- One side of a three-pallet storage lane: pallets stand on it, and a shuttle runs along it underneath them.
- Datum: the corner between the upright running face and the wheel ledge; lengths from one end.
- Shuttle: tyres 43 wide, their middle 42 from the running face. Guide rollers touch that face from 74 to 98 up. Nothing may stand into the lane there.
- Pallets: undersides 170 up, overlapping the running face by 100.
- Supports at 50, 1,350, 2,650 and 3,950, each fixed behind the face 125 up by an M10 screw and at the ledge's free edge 26 down by an M8.
- An end stop fixes 125 up by M10 screws, at 100, 150 and 200 from either end.
- Total length 4,000.
- Load: four wheels of 2.2 kN, the closest 203 apart, or 7.4 kN of pallet per metre. Beside the aisle gap one can bring 5 kN.
- Scraped by pallets and wheels, indoors.
- 400 a year; the shop's press brakes take 3 m.

At 4 m the rail is too long to fold in this shop, and 400 a year make 1.6 km of one section. Over several years, that can pay for a set of rolls. The strip is S235, 4 thick, punched while still in the coil and then roll-formed.

Three bends give a 46 flange for the pallet, the running web, a 70 ledge for the tyre and a 45 lip. The lip stiffens the ledge's free edge and takes the lower fixings.

The ledge's root governs: 2.2 kN x 42 mm, spread over the 203 wheel pitch, gives about 170 MPa of 235. The 5 kN beside the gap, spread over 330, makes about 240, just past yield. Both widths count on the lip to spread the load: a bare ledge spreads a wheel over only about 100, twice the lever and the tyre's contact, which would make about 350 and 790. So both loads need testing before the rolls are ordered. If the ledge takes a set, the strip must be at least 5 thick, with brackets to suit. At 5 the 240 comes down to about 150, but a bare ledge would still see about 220 and 500, so the thicker rail must pass the same test first.

Holes repeat every 50 along both rows, from 50 to 3,950. That suits a coil punch and meets every support and end-stop position. The pattern is the same from either end, so one rail serves both sides of the lane. Hot-dip zinc goes on last and covers the punched edges.

The model, in CadQuery:

```python
"""Long lane rail. Its origin lies on the corner between running face and ledge, at the middle of the length; x runs behind the face, y along the rail, z up."""

import cadquery as cq

CLEAR = {4: 4.5, 5: 5.5, 6: 6.6, 8: 9, 10: 11, 12: 13.5, 16: 17.5, 20: 22}
RAIL_H = 170
LEDGE_W = 70
LIP = 45
FLANGE_W = 46
LANE_T = 4
FRAME_PITCH = 1300
ROW_Z, ROW_PITCH, LIP_HOLE_Z, RAIL_END = 125, 50, -26, 50
LONG_LANE_L = 3 * FRAME_PITCH + 2 * RAIL_END  # for three pallet places


def stepped_rail(length, t):
    """The pallet stands on the flange, the wheels run on the ledge, the guide rollers on the web."""
    row = [RAIL_END - length / 2 + k * ROW_PITCH for k in range((length - 2 * RAIL_END) // ROW_PITCH + 1)]
    line = [(FLANGE_W, RAIL_H), (0, RAIL_H), (0, 0), (-LEDGE_W, 0), (-LEDGE_W, -LIP)]
    other = [(FLANGE_W, RAIL_H - t), (t, RAIL_H - t), (t, -t), (t - LEDGE_W, -t), (t - LEDGE_W, -LIP)]
    inside = [other[1], line[2], other[3]]
    outside = [line[1], other[2], line[3]]

    def along(corners):
        return lambda e: (round(e.Center().x, 3), round(e.Center().z, 3)) in corners

    rail = (
        cq.Workplane("XZ")
        .polyline(line + other[::-1])
        .close()
        .extrude(length / 2, both=True)
        .edges("|Y")
        .filter(along(inside))
        .fillet(t)
        .edges("|Y")
        .filter(along(outside))
        .fillet(2 * t)
    )
    web_holes = (
        cq.Workplane("YZ")
        .pushPoints([(y, ROW_Z) for y in row])
        .circle(CLEAR[10] / 2)
        .extrude(t)
    )
    lip_holes = (
        cq.Workplane("YZ", origin=(-LEDGE_W, 0, 0))
        .pushPoints([(y, LIP_HOLE_Z) for y in row])
        .circle(CLEAR[8] / 2)
        .extrude(t)
    )
    return rail.cut(web_holes).cut(lip_holes)


result = stepped_rail(LONG_LANE_L, LANE_T)
```
